- The moving upper jaw of a spring clamp that holds a tablet on a robot's head; opened with one hand.
- Datum: y up from the tablet's lower edge; z forward from the floor of the guide.
- Guide: 56.6 mm wide and 7.5 mm deep, closed at its lower end at y -8.5, under a flat cover that ends at y 87.
- Tablets: 105 to 130 mm high, 7 to 12 mm thick, backs at z 12.5.
- Three springs, 6.4 mm across, at 0 and 9 mm to each side. Each pushes down from a fixed lug, 6 mm wide, at y 64 to 70. With a 120 mm tablet they are 42 mm long and give about 7 N each.
- Two fixed stops, 4 mm wide, at y 49 to 55 and 22 mm to each side, must end the travel.
- Rubber pads, 11 x 9 x 1.5 mm, line the gripping faces.
- 100 a year.

The clamp must suit many tablets, so the jaw travels 40 mm and grips by wedging. Two fingers, 27 mm to each side and 18 mm wide, hook over the tablet's upper edge. Behind each lip a 45 degree ramp with a rubber pad turns the springs' force into a push toward the back, which takes up any thickness from 7 to 12 mm.

The slide is 56 mm wide and 6.9 mm thick, with 0.3 mm of play on every side. The springs lie in three slots cut through it, so guide and cover keep them from buckling. Two more slots run over the fixed stops and allow 15 mm of opening and 25 mm of closing from a 120 mm tablet.

A thumb tab, 24 mm wide, stands back from the middle of the top edge. Pushed there, the slide doesn't cock in its guide. Hooks, ramps and through slots in one piece suit printing in nylon powder, and black nylon needs no paint that would rub off in the guide.

CAD program (build123d, mm):

```python
"""Clamp slide, drawn as it grips a 120 mm tablet. The brief's y 0 is y 11 here, and its z 0 is z 12."""

from build123d import *

TABLET, TABLET_Y, TABLET_Z = (198.5, 120, 10.5), 71, 24.5
HOLDER_FLOOR_Z = 12
HOLDER_COVER_Z = 19.5
JAW_W = 106
UPPER_FINGER_X = 27
FINGER_W = 18
FINGER_LIP = 6
JAW_RAMP = 1.35
JAW_DEEP = 4.6
JAW_MOUTH = 13.7
SLIDE_W, SLIDE_FOOT_Y, CLAMP_TRAVEL = 56, 28, (-25, 15)
CLAMP_SPRING_XS = (-9, 0, 9)
CLAMP_SPRING_Y = 33
CLAMP_SPRING_L = 42
CUT = Mode.SUBTRACT


def layer(sketch, z0, z1, mode=Mode.ADD, on=Plane.XY):
    """Extrudes a sketch from z0 to z1."""
    extrude(sketch.moved(on.offset(z0).location), z1 - z0, dir=on.z_dir, mode=mode)


def block(x, y, z, mode=Mode.ADD, on=Location()):
    """A box between the limits x, y and z."""
    with Locations(on * Pos(sum(x) / 2, sum(y) / 2, sum(z) / 2)):
        Box(abs(x[1] - x[0]), abs(y[1] - y[0]), abs(z[1] - z[0]), mode=mode)


def span(half):
    return -half, half


def shape(points, radii=None):
    """A polygon, with the corners named by index in radii rounded."""
    with BuildSketch() as sketch:
        with BuildLine():
            Polyline(*points, close=True)
        make_face()
        for k, r in (radii or {}).items():
            blend(sketch, points[k], r)
    return sketch.sketch


def blend(sketch, point, r):
    fillet(sketch.vertices().sort_by_distance((*point, 0))[0], r)


TABLET_HIGH = TABLET_Y + TABLET[1] / 2
TABLET_FACE = TABLET_Z + TABLET[2]
FINGER_FACE, LUG_Y, STOP_X, STOP_Y, LUG_L = TABLET_FACE + 5.5, CLAMP_SPRING_Y + CLAMP_SPRING_L, 22, 60, 6


def jaw_room(side):
    """What is hollow in the lower jaw (side -1) or the upper, in side view."""
    edge, mouth = TABLET_Y + side * TABLET[1] / 2, TABLET_Z + JAW_MOUTH
    points = [(0, HOLDER_COVER_Z), (JAW_DEEP, TABLET_Z - 0.5), (JAW_DEEP, TABLET_FACE + JAW_RAMP - JAW_DEEP), (TABLET_FACE + JAW_RAMP - mouth, mouth), (-20, mouth), (-20, HOLDER_COVER_Z)]
    return shape([(edge + side * y, z) for y, z in points])


back, front, tip = HOLDER_FLOOR_Z + 0.3, HOLDER_COVER_Z - 0.3, TABLET_HIGH - FINGER_LIP + 2
finger = shape([(tip, back), (TABLET_HIGH + 4, back), (TABLET_HIGH + 9, TABLET_FACE - 10), (TABLET_HIGH + 8.5, FINGER_FACE), (tip, FINGER_FACE)], {1: 3, 2: 15, 3: 3, 4: 1.5})
with BuildPart() as slide:
    block(span(SLIDE_W / 2), (SLIDE_FOOT_Y, TABLET_HIGH), (back, front))
    with BuildSketch(Plane.XY.offset(back)):
        with Locations((0, TABLET_HIGH - 3)):
            RectangleRounded(JAW_W - 16, 8, 3.5)
    extrude(amount=front - back)
    with BuildSketch(Plane.XZ.offset(-TABLET_HIGH - 1)):
        with Locations((0, (front + 2) / 2)):
            RectangleRounded(24, front - 2, 3)  # a thumb tab in the middle opens it without cocking
    extrude(amount=4)
    for side in (1, -1):
        layer(finger, side * UPPER_FINGER_X - FINGER_W / 2, side * UPPER_FINGER_X + FINGER_W / 2, on=Plane.YZ)
        with Locations((side * UPPER_FINGER_X, TABLET_HIGH + 16.9, TABLET_FACE - 2)):
            Sphere(9, mode=CUT)  # a dimple for the fingertip
        block((side * STOP_X - 2.4, side * STOP_X + 2.4), (STOP_Y - CLAMP_TRAVEL[1], STOP_Y + LUG_L - CLAMP_TRAVEL[0]), (back, front), CUT)
    layer(jaw_room(1), *span(JAW_W), CUT, Plane.YZ)
    for x in CLAMP_SPRING_XS:
        block((x - 3.4, x + 3.4), (CLAMP_SPRING_Y, LUG_Y + LUG_L - CLAMP_TRAVEL[0]), (back, front), CUT)

result = slide.part
```
